- Tie rod of a brake: a piston pushes a plate at its foot down, and it pulls a plate at its head onto a race.
- Datum: upper face of the foot plate. The head plate's lower face is at 27.5. Both plates are 2 thick, with hexagon holes 6.3 across flats.
- Each plate is clamped by a bush, 4.4 high, and a countersunk M4 × 16 screw.
- Pull up to 669 N at the foot, acting as far as 10 mm beside the shaft, six times a minute.
- A cage guides it: a Ø8 bore from 21.1 to 22.6, with a room Ø30.6 below. A wave spring in the room, Ø24 to Ø30 with its top at 19.9, pushes up with 27 N. That has to hold the shaft upright against 300 N·mm.
- Ø28 openings in hard races, at 13.1 to 15.6 and 23.1 to 27.1, stop it after 10 mm.
- Damp air; 1,000 a year.

Pull, bending and knocks from hard race edges meet in one thin rod, so it is stainless 420, turned and skin-hardened where the races touch. The shank is Ø7.9. Even if the whole 669 N × 10 mm bent it where it is bored Ø4.3, the bending stress would be 6,690/44 = 152 MPa.

- A disc, Ø30 × 1.2, is turned in one piece with it at 19.9. The spring presses it flat to the cage: 27 × 15 ≈ 400 N·mm, above the 300 needed.
- Shoulders 27.5 apart set both plates' heights.
- A hexagon at each end, 6 across flats and 1.8 long, stays 0.2 below the plate's face, so the bush clamps the plate. A cone at its tip leads the plate on.
- Each end is bored Ø4.3 for 7 mm before the M4 thread. The screw gets 9 mm of free shank, which keeps preload under alternating bending, and 4.4 mm of thread.

The part in build123d (millimetres):

```python
"""Centre shaft. z = 0 is the lower shoulder."""

import math
from build123d import *

BASE_H = 12
BODY_H = 13
BALL_D = 7.5
Z_BODY = BASE_H
Z_TRACK = Z_BODY + BODY_H
Z_SKIRT = Z_TRACK + BALL_D
FOOT_GAP, HOLDER_GAP = 0.6, 0.4  # unlocked: foot flange to piston, and holder plate to upper race
PLAY = 0.1
TAP_DRILL = {2: 1.6, 3: 2.5, 4: 3.3, 5: 4.2}
DRILL_ANGLE = 140
BORE_DEPTH = 8.5
GROOVE_W = 2
PISTON_H = 10.5
Z_PISTON = Z_BODY + BORE_DEPTH - PISTON_H  # unlocked
CAGE_T = 4.5
Z_CAGE = Z_SKIRT - 0.5 - CAGE_T
SHAFT_D = 8
UPPER_RACE_T = 4
HEX_AF = 6
HEX_H = 1.8
HEX_TIP_D = 5.4
SHAFT_SCREW_M = 4
SHAFT_THREAD = 12.5
SHAFT_DRILL = 13.7
SHAFT_RELIEF_D, SHAFT_RELIEF_DEPTH = 4.3, 7
DISC_D = 30
DISC_T = 1.2
WAVE_H = 1.8
Z_FOOT = Z_PISTON - FOOT_GAP  # upper face of the foot flange
Z_HOLDER = Z_SKIRT + UPPER_RACE_T + HOLDER_GAP  # lower face of the holder plate
SHAFT_L = Z_HOLDER - Z_FOOT  # between its shoulders
DISC_Z = Z_CAGE + WAVE_H - Z_FOOT


def drill_point(d, angle=DRILL_ANGLE):
    return d / 2 / math.tan(math.radians(angle / 2))


def groove(r, root, z, width=GROOVE_W):
    """Four corners of a groove about the height z, in a profile that runs upward."""
    return [(r, z - width / 2), (root, z - width / 2), (root, z + width / 2), (r, z + width / 2)]


SHAFT_R = (SHAFT_D - PLAY) / 2
HEX_CONE = SHAFT_R - HEX_TIP_D / 2
SHAFT_OUTSIDE = [(HEX_TIP_D / 2, -HEX_H), (SHAFT_R, HEX_CONE - HEX_H), *groove(SHAFT_R, DISC_D / 2, DISC_Z + DISC_T / 2, DISC_T),
                 (SHAFT_R, SHAFT_L + HEX_H - HEX_CONE), (HEX_TIP_D / 2, SHAFT_L + HEX_H)]


def half_section(outside, bore):
    """The sketch of a turned piece, right of its axis."""
    with BuildSketch(Plane.XZ, mode=Mode.PRIVATE) as section:
        Polygon(*outside, *reversed(bore), align=None)
    return section.sketch


def drilled(d, depth, mouth_d=None, mouth_depth=0):
    """A blind hole down from z = 0 with its drill point; its mouth may be tapped or reamed."""
    wall = [(mouth_d / 2, 0), (mouth_d / 2, -mouth_depth), (d / 2, -mouth_depth)] if mouth_d else [(d / 2, 0)]
    with BuildPart(mode=Mode.PRIVATE) as hole:
        revolve(half_section([(0, -depth - drill_point(d)), (d / 2, -depth), *reversed(wall)], [(0, 0)]), Axis.Z)
    return hole.part


def tapped(m, thread_depth, drill_depth):
    return drilled(TAP_DRILL[m], drill_depth, m, thread_depth)


with BuildPart() as shaft:
    revolve(half_section(SHAFT_OUTSIDE, [(0, -HEX_H), (0, SHAFT_L + HEX_H)]), Axis.Z)
    for shoulder in (Plane((0, 0, 0), x_dir=(1, 0, 0), z_dir=(0, 0, -1)), Plane.XY.offset(SHAFT_L)):
        with BuildSketch(shoulder):
            Circle(SHAFT_D)
            RegularPolygon(HEX_AF / 2, 6, major_radius=False, mode=Mode.SUBTRACT)
        extrude(amount=HEX_H, mode=Mode.SUBTRACT)
        with Locations(shoulder.offset(HEX_H)):
            add(drilled(SHAFT_RELIEF_D, SHAFT_RELIEF_DEPTH), mode=Mode.SUBTRACT)
            add(tapped(SHAFT_SCREW_M, SHAFT_THREAD, SHAFT_DRILL), mode=Mode.SUBTRACT)

result = shaft.part
```
